- Stops the battery pack of a robot cleaner from rattling in its bay; 60,000 a year.
- Pack: 135 × 38 × 38 mm, 410 g, long edges rounded to 8 mm radius. A rigid door holds it from below.
- Bay roof: flat ABS, 1.4 mm above the pack. Pack and bay vary by a few tenths of a millimetre.
- Shocks of about 2 g when the robot drops off a threshold.
- The user changes the pack from below; whatever fills the gap must stay in the bay.
- 5 to 40 °C, with some warmth from the cells.

The gap is small and uncertain, so it needs something soft enough to follow it. I use a strip of 2 mm foam, which the door squeezes to 1.4 mm through the pack. That 0.6 mm takes up a few tenths of variation either way and still presses.

The pack's flat top is only 38 − 2 × 8 = 22 mm wide between its rounded edges. A strip 18 mm wide stays on the flat, and 100 mm of length spreads the push along the cells.

A shock of 2 g asks for 0.41 × 9.81 × 2 = 8 N. On 1,800 mm² that is under 5 kPa, which a soft foam gives at this squeeze without straining the door.

The outline is a plain rectangle cut from sheet, with corners rounded 2 mm so that they do not peel when a pack slides past. Double-sided tape holds it to the roof.

CAD program (CadQuery, mm):

```python
"""Battery pad. 2 mm of foam, squeezed to 1.4 between the pack and its bay's roof."""

import cadquery as cq

foam = (
    cq.Workplane("XY")
    .rect(100, 18)
    .extrude(-2)
    .edges("|Z")
    .fillet(2)
)

result = foam
```
